The holding brake of a servo motor clamps a thin steel disc between a sliding armature and a fixed plate. This part gives the disc its friction faces.

- Disc: 76 mm across, 2 mm thick, with twelve 4 mm holes on a 66 mm circle and a 38.15 mm square hole for its hub.
- Plate: 102 mm across with a 54 mm opening. Armature: 98 mm with a 37 mm bore.
- Clamped, plate and armature stand 7 mm apart, centred on the disc. The gap that opens the brake is only 0.25 mm and has no adjustment.
- Three spacers outside the disc leave a circle of 81 mm free.
- Clamping force 720 N; the brake must hold 12 N m at rest. It does not stop moving loads in normal work, but the stop button or a lost supply drops it on a shaft that may turn at up to 5000 rpm.
- The bond must not depend on glue.
- 3,000 a year.

No glue is allowed and the thickness must be exact, so I hot-press bakelite round the disc and face both sides afterwards. The material flows through the twelve holes and 2 mm beyond the rim, which locks both faces together.

Faced, disc and lining measure 7 mm, with 2.5 mm of lining on each side. The facing holds the 7 mm to 0.015 mm either way, which keeps the pressing's spread out of the 0.25 mm gap.

The ring runs from 56 to 80 mm. It stays on the plate, whose opening is 54 mm, and clears the spacers by 0.5 mm. Its mean radius is 34 mm, so at a friction of 0.35 it holds 2 x 0.35 x 720 x 0.034 = 17 N m, and at 0.25 still 12 N m. The friction has to be tested, and so have heat and wear in stops from 5000 rpm, since the brake can drop on a turning shaft. Pressure is 720 N on about 2500 mm², or 0.29 MPa.

Both edges slope by 2 degrees from the middle, to leave the press tool.

The part in CadQuery (millimetres):

```python
"""Brake lining. Hot-pressed round the disc's rim and through its holes; z = 0 is the disc's front."""

import math
import cadquery as cq

LINING_T = 2.5
DISC_T = 2
DISC_D, ANCHORS, ANCHOR_D, ANCHOR_PCD, LINING_D, LINING_BORE, LINING_DRAFT = 76, 12, 4, 66, 80, 56, 2
LINED_T = DISC_T + 2 * LINING_T  # faced on both sides after the lining is pressed on
HUB_SQUARE = 38
HUB_PLAY = 0.15
HUB_HOLE_R = 3


def lean(height, angle):
    return height * math.tan(math.radians(angle))


def make_brake_disc(square=HUB_SQUARE + HUB_PLAY):
    hub_hole = cq.Workplane("XY").rect(square, square).extrude(DISC_T).edges("|Z").fillet(HUB_HOLE_R)
    return (
        cq.Workplane("XY")
        .circle(DISC_D / 2)
        .polarArray(ANCHOR_PCD / 2, 0, 360, ANCHORS)
        .circle(ANCHOR_D / 2)
        .extrude(DISC_T)
        .cut(hub_hole)
    )


stock = 0.0

inside, outside, half = LINING_BORE / 2, LINING_D / 2, LINED_T / 2 + stock
middle, slope = DISC_T / 2, lean(half, LINING_DRAFT)
lining = (
    cq.Workplane("XZ")
    .polyline([
        (inside, middle), (inside + slope, middle - half), (outside - slope, middle - half),
        (outside, middle), (outside - slope, middle + half), (inside + slope, middle + half)])
    .close()
    .revolve(360, (0, 0, 0), (0, 1, 0))
    .cut(make_brake_disc())
)

result = lining
```
